Gas, water and cables reach an ion source through this part, which closes the outer end of an earthed can. Nobody may reach the live parts behind it. Positions are in mm from the axis.

- Can: 161 mm bore, slides over; four radial M3 screws from 45°.
- Three pillars with M6 threads on 140 mm, from 0°.
- Gas inlet, on the axis: a 16 mm hexagon, which must not turn when the fitter tightens the line.
- Two water fittings at (55, ±30), two high-voltage jacks at (-55.5, ±27.7) and an interlock socket at (-64, 0). All have M12 × 1 threads 14 mm long, with 6 mm nuts.
- Two RF jacks at (0, ±55): 18 mm bodies, M3 screws on a 24.7 mm square. Each square is turned 24.4°, to face the water fitting on its own side.

It works in air, near a plate baked at 150 °C. We make 40 a year.

One flat plate can hold every connection and earth them all. I laser cut it from 6 mm 304 stainless, then drill and tap the small threads.

Two things set the 6 mm. The can's M3 screws enter the edge, where this thickness leaves 1.5 mm of metal on either side of the thread. And the 14 mm bulkhead threads must pass the plate and a 6 mm nut, which leaves 2 mm to spare.

The plate is 160.7 mm across, so the can slides over it with 0.15 mm all round, and no finger or tool gets past. Every opening is filled by its fitting.

The middle hole is a hexagon, 16.3 mm across flats. It holds the gas inlet against the spanner, so the torque goes into the pillars and not into the thin tube behind.

Bulkhead holes are 12.3 mm, RF jack holes 18.5 mm and pillar holes 6.6 mm. The RF jacks' M3 threads run through the full plate, so they need no nuts inside.

CAD program (FreeCAD, mm):

```python
"""Panel."""

from math import cos, radians, sin

import FreeCAD as App
import Part
from FreeCAD import Vector


def polar(r, angle):
    return r * cos(radians(angle)), r * sin(radians(angle))


def angles(n, start):
    return [start + 360 * i / n for i in range(n)]


def bolt_circle(d, n, start=0):
    return [polar(d / 2, a) for a in angles(n, start)]


UP = Vector(0, 0, 1)
PITCH = {2: 0.4, 3: 0.5, 4: 0.7, 5: 0.8, 6: 1, 8: 1.25}
CLEAR = {2: 2.4, 3: 3.4, 4: 4.5, 5: 5.3, 6: 6.6, 8: 9}
LEAD_ANGLES = 180 + 26.5, 180 - 26.5
PORT_X = 55
PORT_Y = 30
DC_R = 62
RF_PORTS, DC_PORTS = [(PORT_X, -PORT_Y), (PORT_X, PORT_Y)], [polar(DC_R, a) for a in LEAD_ANGLES]
PORTS = RF_PORTS + DC_PORTS
CAN_TAP = 7
CAN_ANGLES = angles(4, 45)
PANEL_D = 160.7
PANEL_T = 6
PILLARS = bolt_circle(140, 3)
BULKHEAD_HOLE = 12.3
INTERLOCK_AT = (-64, 0)
RF_JACKS_AT = [(0, -55), (0, 55)]
RF_JACK_HOLE = 18.5
RF_FLANGE_HOLES = [(x * 24.7 / 2, y * 24.7 / 2) for x in (-1, 1) for y in (-1, 1)]  # 7-16 flange jack
RF_WAYS = [Vector(*port) - Vector(*jack) for port, jack in zip(RF_PORTS, RF_JACKS_AT)]
RF_JACKS = [
    App.Placement(Vector(*jack), App.Rotation(Vector(1, 0, 0), way)) for jack, way in zip(RF_JACKS_AT, RF_WAYS)
]
RF_JACK_SCREWS = [tuple(jack.multVec(Vector(*hole)))[:2] for jack in RF_JACKS for hole in RF_FLANGE_HOLES]
INLET_AF = 16


def holes(places, d):
    """Cutters through the panel."""
    return [Part.makeCylinder(d / 2, PANEL_T + 2, Vector(x, y, -1), UP) for x, y in places]


def rim_holes(turns, d, depth):
    """Cutters into the rim, from 1 outside it."""
    cutters = []
    for a in turns:
        x, y = polar(PANEL_D / 2 - depth, a)
        cutters.append(Part.makeCylinder(d / 2, depth + 1, Vector(x, y, PANEL_T / 2), Vector(*polar(1, a), 0)))
    return cutters


def tapped(turns, d, depth):
    return rim_holes(turns, d, depth) + rim_holes(turns, d - PITCH[d], depth + 3 * PITCH[d])


def panel_blank():
    blank = Part.makeCylinder(PANEL_D / 2, PANEL_T)
    corner_r = (INLET_AF + 0.3) / 2 / cos(radians(30))
    corners = [Vector(*polar(corner_r, a), -1) for a in angles(6, 0)]
    inlet = Part.Face(Part.makePolygon(corners + corners[:1])).extrude(UP * (PANEL_T + 2))
    cutters = [inlet]
    for places, size in (([*PORTS, INTERLOCK_AT], BULKHEAD_HOLE), (RF_JACKS_AT, RF_JACK_HOLE), (PILLARS, CLEAR[6])):
        cutters += holes(places, size)
    return blank.cut(cutters)


part = panel_blank()
part = part.cut(holes(RF_JACK_SCREWS, 3))
part = part.cut(tapped(CAN_ANGLES, 3, CAN_TAP))

result = part.removeSplitter()
Part.show(result)
```
